- The main bar of a straight-line linkage that spreads a gripper's jaw. Two linkages, one above the other, carry each jaw.
- Three joints lie in line: the driven slider at 0, a pair of stays at 190 mm and the jaw at 380 mm.
- Each joint is a 16 mm pin in a bought bush, 22 mm outside and 16 mm long, in a gap of 17 mm.
- The jaw's back wall lies 20 mm from its pin.
- Worst case, fully spread: the jaw's pin is 190 mm out from the slider and 329 mm below it. It is pressed down with 2.45 kN and inward with 0.63 kN.
- Slow movement, dusty hall.
- 96 a year.

The link bends most at its middle joint, and the bush hole there is also its weakest section. The moment is 2.45 kN × 95 mm + 0.63 kN × 165 mm = 336 Nm.

The jaw's wall limits the width: 36 mm leaves 2 mm at the round end. With a thickness of 15 mm and a 22 mm hole, the modulus is 2,500 mm³ and the stress about 135 MPa. S355 carries that without heat treatment.

At 15 mm the bar is 1 mm thinner than its bushes are long, so the bronze rubs on the neighbours and the steel doesn't.

The link is a flat bar with round ends, 416 mm long, laser-cut. The three holes are reamed to 22 mm with a small lead-in, because their fit and spacing decide whether the jaw runs level. It is then zinc-plated.

The part in CadQuery (millimetres):

```python
"""Long link."""

import cadquery as cq

LINK_L = 380
LINK_W = 36
LINK_T = 15
LINK_BUSH = (16, 22, 16)


def seats(piece, d, places, top):
    """Reamed through holes with a lead-in at the face z = top."""
    return (
        piece.faces(">Z")
        .workplane(origin=(0, 0, top))
        .pushPoints(places)
        .cskHole(d, d + 1, 90)
    )


def link(length, thickness, bore, eyes):
    piece = (
        cq.Workplane("XY")
        .center(length / 2, 0)
        .slot2D(length + LINK_W, LINK_W)
        .extrude(thickness)
    )
    return seats(piece, bore, [(x, 0) for x in eyes], thickness)


def make_long_link():
    return link(LINK_L, LINK_T, LINK_BUSH[1], (0, LINK_L / 2, LINK_L))


result = make_long_link()
```
